Give the user of a stove something to push for the upper air control. It joins a sliding steel strip inside the front wall and comes out through the wall's air slot.

Datum: centre of the slot on the wall's outer face. The slot is 72 mm wide and 8 high. The strip's front face lies 14 mm behind the datum; the strip is 3 mm thick and has a rectangular hole of 18.4 × 3.4 mm to weld into. That hole's centre is at x −19 with the air open and moves 42 mm to the right. Strip and tab are joined first, then put through the slot from inside, in the open position.

The door's top edge is 17.5 mm below the datum, and its face stands 25 mm out. Sliding takes 20 N. A clumsy hand may press the end up or down with 50 N. It gets hot and is used with a glove. Yearly need: 2,000.

A flat paddle is enough, laser cut from 3 mm DC01 steel, tumbled because a hand meets its edges, and painted after welding.

- The head is 32 mm wide with 6 mm corners and stands 24 mm out, just short of the door's face. At x −19 it spans −35 to −3, so it passes through the slot, which starts at −36.
- The neck is 22 mm wide. Over the 42 mm stroke it runs from −30 to +34, inside the slot at both ends.
- The tenon is 18 mm wide and as long as the strip is thick. The neck's shoulders rest on the strip and set the depth, and the weld goes on from behind.

The weakest section is the tenon. With 50 N at the tip, 38 mm away, the stress is 50 × 38 / (18 × 3.04² / 6) = 69 MPa, about half of what the steel bears cold before it yields.

The part in FreeCAD (millimetres):

```python
"""Airwash tab. Its tenon is welded into the strip from behind.

The slot's centre on the wall's outer face is at (0, -HALF_D, WASH_Z); +Y runs into the stove.
"""

import FreeCAD as App
import Part
from FreeCAD import Vector

HALF_D = 200
THICK = 3.04
WASH_Z = 634.5
TAB_X = -19
TAB_W = 32
TAB_OUT = 24
WASH_PAD = 14
TAB_NECK = 22
TAB_TENON = 18


def strip(width, y0, y1):
    """A flat plate centred on the tab, from y0 to y1 behind the wall's outer face."""
    corner = Vector(TAB_X - width / 2, -HALF_D + y0, WASH_Z - THICK / 2)
    return Part.makeBox(width, y1 - y0, THICK, corner)


def upright_edges(shape, y):
    """The vertical edges at y behind the wall's outer face."""
    return [
        e for e in shape.Edges
        if e.BoundBox.ZLength > THICK / 2 and abs(e.CenterOfMass.y + HALF_D - y) < 1e-4
    ]


tab = strip(TAB_W, -TAB_OUT, -2)
tab = tab.makeFillet(6, upright_edges(tab, -TAB_OUT))
tab = tab.makeFillet(1, upright_edges(tab, -2))

neck = strip(TAB_NECK, -2, WASH_PAD)
tenon = strip(TAB_TENON, WASH_PAD, WASH_PAD + THICK)

result = tab.fuse(neck).fuse(tenon).removeSplitter()
Part.show(result)
```
